- Job: close the rear of a robot's elbow joint against dust and splashes, and come off easily for service.
- The aluminium housing is 157 mm across. It ends in a shoulder (datum), from which a spigot of 151.2 mm stands 14 mm out.
- An O-ring of 3 mm cord lies on the spigot in a groove 147 mm across at its floor, from 8 to 12 mm. Between shoulder and groove the spigot may be drilled and tapped, right through its 6.1 mm wall.
- Wiring inside reaches 34.8 mm from the shoulder, within 47 mm of the axis. A rack 116 mm across reaches 25 mm, and its screws 31 mm.
- Outside, at most 45 mm deep and no wider than the housing. People brush against it, so no sharp edges.
- Load: knocks only.
- 300 a year, for several years.

A light, rounded shell that takes knocks suits moulded ABS, and several years at 300 pay for a simple two-plate mould.

The wall is 2.5 mm throughout, so it cools evenly. At 38 mm deep, the inside is 35.5 mm, just past the wiring. The skirt starts flush with the housing and has 1° of draft. A 7 mm edge radius and a 13 mm bevel, falling 6 mm, take away every corner that a sleeve or hand could meet.

The draft narrows the bore towards the face, so I check the seal where it sits: about 151.7 mm across, against the 147 mm groove. That squeezes the 3 mm cord by some 22%. A lead-in at the rim, 1.5 mm deep, keeps the rim from cutting the O-ring. But the ring then slides over the four screw holes, and sharp edges inside could nick it. These edges are therefore broken by 0.3 mm after drilling.

Four countersunk M3 screws go in radially, 5 mm from the rim and so outside the seal. Their holes are drilled after moulding, which saves side cores in the mould. In the spigot, though, their threads run through to the inside, so water could creep along a screw past the O-ring. The screws therefore need an all-round nylon patch, which seals the thread; liquid threadlocker can crack ABS.

The model, in OpenSCAD:

```openscad
// Elbow cap.

$fn = 192;

CLEARANCE = 3.4;
SUNK_HEAD = 2.24;  // ISO 10642: head over thread diameter
CAP_WALL = 2.5;
CAP_DRAFT = 1;
CAP_LEAD_IN = [0.7, 1.5];
CAP_SCREW = 3;
CAP_SCREW_AT = 5;
EDGE_BREAK = 0.3;  // of the screw holes' inner edges, over which the O-ring slides

barrel = 157;
cap_screws = 4;

depth = 38;
edge = 7;
bevel = 13;
fall = 6;

radius = barrel / 2;
shoulder = [radius - (depth - fall) * tan(CAP_DRAFT), depth - fall];
brow = [radius - bevel, depth];

// The arc that rounds a corner of a counterclockwise path, or one inset from it round the same centre.
function rounded(before, corner, after, r, inset) =
    let (u = (before - corner) / norm(before - corner),
         v = (after - corner) / norm(after - corner),
         half = acos(u * v) / 2,
         centre = corner + (u + v) / norm(u + v) * r / sin(half),
         start = atan2(u[0], -u[1]),
         turn = 180 - 2 * half,
         steps = ceil(turn / 6))
    [for (k = [0:steps])
        let (a = start + turn * k / steps)
        centre + (r - inset) * [cos(a), sin(a)]];

// From the skirt, over the edge, to the axis.
function cap_path(inset = 0) = concat(
    rounded([radius, 0], shoulder, brow, edge, inset),
    rounded(shoulder, brow, [0, depth], 10, inset),
    [[0, depth - inset]]);

function reversed(points) = [for (k = [len(points) - 1:-1:0]) points[k]];

// The half section, with a lead-in for the O-ring.
module cap_section() {
    bore = radius - CAP_WALL;
    polygon(concat(
        [[radius, 0]],
        cap_path(),
        reversed(cap_path(CAP_WALL)),
        [[bore - CAP_LEAD_IN[1] * tan(CAP_DRAFT), CAP_LEAD_IN[1]],
         [bore + CAP_LEAD_IN[0], 0]]));
}

// Places round a cylinder, each with its z pointing outward.
module radially(diameter, z, count)
    for (k = [0:count - 1])
        rotate([0, 0, (180 + 360 * k) / count])
            translate([diameter / 2, 0, z])
                rotate([0, 90, 0])
                    children();

module countersink(size, depth) {
    translate([0, 0, -depth])
        cylinder(h = depth, d = CLEARANCE, $fn = 96);
    head = SUNK_HEAD * size / 2;
    translate([0, 0, 1 - head])
        cylinder(h = head, r1 = 1, r2 = head + 1, $fn = 96);
}

// Breaks the edge of a clearance hole on the wall's inner face.
module break_inside(wall) {
    rim = CLEARANCE / 2 + EDGE_BREAK;
    translate([0, 0, -1 - wall])
        cylinder(h = rim, r1 = rim + 1, r2 = 1, $fn = 96);
}

difference() {
    rotate_extrude() cap_section();

    // Through the skirt, into the housing's spigot.
    radially(barrel - 2 * CAP_SCREW_AT * tan(CAP_DRAFT), CAP_SCREW_AT, cap_screws) {
        countersink(CAP_SCREW, CAP_WALL + 1);
        break_inside(CAP_WALL);
    }
}
```
